- A robot docks, and the station's sprung finger touches this plate. It passes up to 20 A at 58 V; three per robot, 300 a year.
- Datum: the plate's centre.
- The finger lands up to 12 mm off centre in any direction and wipes across the face, so nothing may stand out.
- Behind: an insulating block with a hole for an M5 screw 9 mm below the centre, and a 10 mm metal sleeve with an M5 screw 9 mm above, which carries the current to the cable.
- The next contacts are 42 mm to either side. Keep at least 8 mm of air between them.
- The face must stay bright in workshop air for years.

Copper carries the current and nickel plating keeps the face from tarnishing. The plate is laser-cut, countersunk, tumbled to take off the burr and then plated.

The finger needs 24 mm of face in each direction. The plate is 32 wide and 36 high, which covers that with a margin and leaves 10 mm to its neighbours. The corners have a 4 mm radius.

Current does not set the thickness. Even across a screw's countersink there is over 100 mm² of copper, so 20 A is less than 0.2 A/mm². The screws do: an M5 countersunk head goes 2.9 mm deep, and 5 mm of plate leaves about 2 mm under it. Both heads then lie flush and the finger slides over them.

The two screws share the work. The lower one holds the plate on, and the upper one pulls it hard against the sleeve.

CAD program (build123d, mm):

```python
"""Charge contact. The lower screw holds it to the block; the upper clamps sleeve and lug to it, metal on metal."""

from build123d import *

CONTACT_T = 5
CONTACT_SCREW = 9
CLEAR = {3: 3.4, 4: 4.5, 5: 5.5, 6: 6.6, 8: 9, 10: 11}
SIDES = (-1, 1)
UP = (0, 0, 1)
UNDER = (Align.CENTER, Align.CENTER, Align.MAX)


def at(point, up=UP, along=None):
    """A place with its z along up and its x along along."""
    return Location(Plane(origin=point, x_dir=along, z_dir=up))


def level(points, z, up=UP):
    return [at((x, y, z), up, (1, 0, 0)) for x, y in points]


def drilled(places, d, depth):
    """Holes in the open part, down the z of each place."""
    with Locations(*places):
        Cylinder(d / 2, depth, align=UNDER, mode=Mode.SUBTRACT)


def countersunk(places, d, depth):
    """Seats for ISO 10642 screws."""
    drilled(places, CLEAR[d], depth)
    with Locations(*places):
        Cone(CLEAR[d] / 2, 1.12 * d, 1.12 * d - CLEAR[d] / 2, align=UNDER, mode=Mode.SUBTRACT)


def block(w, h, z0, z1, r=0, spots=((0, 0),), mode=Mode.ADD):
    with BuildSketch(Plane.XY.offset(z0)) as plan:
        with Locations(*spots):
            RectangleRounded(w, h, r) if r else Rectangle(w, h)
    extrude(plan.sketch, z1 - z0, mode=mode)


with BuildPart() as p:
    block(32, 36, 0, CONTACT_T, 4)
    countersunk(level([(0, s * CONTACT_SCREW) for s in SIDES], CONTACT_T), 5, CONTACT_T)

result = p.part
```
